Lab staff change syringes by hand, and each plunger ends in a Ø7.3 button that must be held down in a Ø7.5 socket. The retaining piece goes into an M4 thread in the carriage's front face, square to the socket's axis, which lies 10 mm behind that face. The button has a groove with a Ø4 root, 2.6 mm wide, and the groove's lower flank slopes at 45°. With the button on the socket's floor, that flank meets the root 0.4 mm below the thread's axis. Filling pulls each button up with about 18 N, and no play may remain. Six stand side by side at 18 mm pitch, so fingers need room between them, and they may project 12 mm at most. Some will be overtightened and need a key. With six a pump, the yearly need is 2,400.

The groove's sloped flank decides the tip: a 90° cone matches it at 45°, so tightening draws the button down on to the socket's floor and takes out the play. Against an 18 N pull the screw needs about 18 N of thrust. Finger torque of 0.3 N m gives some 375 N.

The shank is 8.9 mm long. With the cone home, the head stands 1 mm off the carriage, so it can't bottom before the button is tight.

The head is Ø9.5 × 9 mm and knurled. At 18 mm pitch that leaves 8.5 mm for fingers, and it projects 10 mm. A 3 mm hexagon socket serves the stuck ones.

It is turned from free-cutting steel, which threads and knurls cleanly, then broached and blackened. A Ø3 neck under the head gives the thread a run-out.

The part in OpenSCAD (millimetres):

```openscad
// Lock screw, drawn point down: z = 0 is the underside of the head, which stands 1 mm in front of the carriage's face when tight.

$fn = 96;
eps = 0.01;

edge = 0.5;
drill_angle = 140;
carriage_d = 20;

lock_head_d = 9.5;
lock_head_l = 9;
lock_key = 3;
lock_key_depth = 3.5;
lock_gap = 1;

lock_tip_d = 1;  // a 90 degree cone point
lock_tip_l = 1.5;
lock_tip_gap = 0.1;
lock_neck_d = 3;
lock_neck_l = 1.5;

button_groove_d = 4;

function rod_profile(d, z0, z1, edge) = [
    [d / 2 - edge, z0], [d / 2, z0 + edge],
    [d / 2, z1 - edge], [d / 2 - edge, z1]
];

lock_l = carriage_d / 2 + lock_gap - button_groove_d / 2 - lock_tip_gap;
lock_profile = [
    [lock_tip_d / 2, -lock_l],
    [2, lock_tip_l - lock_l],
    [2, -lock_neck_l],
    [lock_neck_d / 2, -lock_neck_l],
    [lock_neck_d / 2, 0],
    each rod_profile(lock_head_d, 0, lock_head_l, edge)
];

// A turned piece from its outer profile [radius, z].
module turned(profile) {
    rotate_extrude()
        polygon([
            [0, profile[0][1]],
            each profile,
            [0, profile[len(profile) - 1][1]]
        ]);
}

function point_length(d) = d / 2 / tan(drill_angle / 2);

// A round blind hole down from z = 0, with a drill point.
module bore(d, depth) {
    rotate_extrude()
        polygon([
            [0, eps], [d / 2, eps], [d / 2, -depth],
            [0, -depth - point_length(d)]
        ]);
}

module hexagon(flats) {
    circle(r = flats / 2 / cos(30), $fn = 6);
}

difference() {
    turned(lock_profile);  // M4, knurled head

    translate([0, 0, lock_head_l]) {
        // half a facet round, so that no corner of the bore touches the key's flats
        rotate([0, 0, 180 / $fn])
            bore(lock_key, lock_key_depth + 1.5);
        translate([0, 0, -lock_key_depth])
            linear_extrude(lock_key_depth + eps)
                hexagon(lock_key);
    }
}
```
